A motor controller rides on a drone's arm under the propeller. Its lid closes the case and is the only way out for the transistors' heat. Heights are from the board's top face; x runs along the case from its middle.

- Case rim: 101.3 × 41.3 mm outside, at height 7.4, under a seal that is 1.0 mm thick when closed.
- Four M2.5 screws at x ±45, y ±15 come up through the board and stand 5 mm above it. They must clamp the board too.
- Transistors: 2.3 mm high, within x −2 to 38 and 31 mm across, under a thermal pad 1.1 mm thick when squeezed.
- Capacitors: up to 18 mm high, within x −40 to −10 and 22 mm across.
- Blades pass 50 mm above the board.
- Rain, air to 40 °C; 1,200 a year.

Heat has to leave through this piece, so it is 6061-T6, milled from flat bar: first the side toward the board, then the top.

A pedestal of 40 × 31 mm reaches down to 3.4 mm over the board, which is the transistors' 2.3 plus the squeezed pad. Four 6 mm bosses go all the way to the board. They clamp it and act as hard stops, so neither pad nor seal can be over-squeezed. Each is tapped 7 mm deep for the screw's 5.

The plate is 6 mm thick. Over the pedestal it has nine grooves, 2 mm wide and 3.5 deep at 3.5 mm pitch, which leave 1.5 mm fins in the propeller's wash. They run out at the end of the lid, so water can leave.

The capacitors are taller than the plate, so a hump rises 6 mm over them. Its pocket gives 18.7 mm above the board, under a 1.7 mm roof. The outer edges are bevelled by 4 mm. At the hump's end toward the fins this leaves only 0.85 mm of wall along the pocket's upper edge, which is enough for a cover that carries no load.

CAD program (FreeCAD, mm):

```python
"""Controller lid. z runs up from the axis of the arm's tube; the board's top face lies at z = 32.6."""

import FreeCAD as App
import Part
from FreeCAD import Vector


def four(x, y):
    return [(x, y), (-x, y), (-x, -y), (x, -y)]


ESC_L = 102
ESC_W = 42
LID_Z = 41
ESC_SCREWS, ESC_BOSS, ESC_BOARD_Z, BOARD_T = four(45, 15), 6, 31, 1.6
LID_T, LID_BEVEL, FINS, FIN_PITCH, FIN_GROOVE, FIN_FROM = 6, 4, 9, 3.5, (2, 3.5), -4
HUMP_X, HUMP_W, HUMP_H, HUMP_BEVEL, HUMP_ROOM = (-46.5, -5), 33, 6, 4, (-41, -8.5, 24, 10.3)
PEDESTAL, THERMAL_T, THERMAL_SQUEEZE, FET_H, LID_TAP = (-2, 38, 31), 1.5, 0.4, 2.3, 7
PEDESTAL_Z = ESC_BOARD_Z + BOARD_T + FET_H + THERMAL_T - THERMAL_SQUEEZE


def rounded_box(x0, x1, width, radius, z, height):
    """A box from x0 to x1, centred on y = 0, with rounded upright edges."""
    box = Part.makeBox(x1 - x0, width, height, Vector(x0, -width / 2, z))
    upright = [e for e in box.Edges if abs(e.CenterOfMass.z - (z + height / 2)) < 0.001]
    return box.makeFillet(radius, upright)


def bevel_top(shape, z, size):
    return shape.makeChamfer(size, [e for e in shape.Edges if abs(e.CenterOfMass.z - z) < 0.001])


def fin_groove(y, z):
    r = FIN_GROOVE[0] / 2
    start, end = FIN_FROM + r, FIN_FROM + ESC_L
    a, b = Vector(start, y + r, z), Vector(start, y - r, z)
    c, d = Vector(end, y - r, z), Vector(end, y + r, z)
    outline = Part.Wire([
        Part.Arc(a, Vector(FIN_FROM, y, z), b).toShape(),
        Part.LineSegment(b, c).toShape(),
        Part.LineSegment(c, d).toShape(),
        Part.LineSegment(d, a).toShape(),
    ])
    return Part.Face(outline).extrude(Vector(0, 0, -FIN_GROOVE[1]))


top, board = LID_Z + LID_T, ESC_BOARD_Z + BOARD_T
lid = rounded_box(-ESC_L / 2, ESC_L / 2, ESC_W, LID_BEVEL + 0.5, LID_Z, LID_T)
lid = bevel_top(lid, top, LID_BEVEL)
hump = rounded_box(HUMP_X[0], HUMP_X[1], HUMP_W, HUMP_BEVEL + 0.5, top, HUMP_H)
lid = lid.fuse(bevel_top(hump, top + HUMP_H, HUMP_BEVEL))
for i in range(FINS):
    lid = lid.cut(fin_groove((i - (FINS - 1) / 2) * FIN_PITCH, top))

# room for the capacitors
lid = lid.cut(rounded_box(HUMP_ROOM[0], HUMP_ROOM[1], HUMP_ROOM[2], 4.1, LID_Z, HUMP_ROOM[3]))

# it takes the heat of the transistors
lid = lid.fuse(rounded_box(PEDESTAL[0], PEDESTAL[1], PEDESTAL[2], 8, PEDESTAL_Z, LID_Z - PEDESTAL_Z))

for x, y in ESC_SCREWS:
    foot = Vector(x, y, board)
    lid = lid.fuse(Part.makeCylinder(ESC_BOSS / 2, LID_Z - board, foot))
    lid = lid.cut(Part.makeCylinder(1.25, LID_TAP, foot))
    lid = lid.cut(Part.makeCylinder(1.025, LID_TAP + 1.5, foot))

result = lid.removeSplitter()
Part.show(result)
```
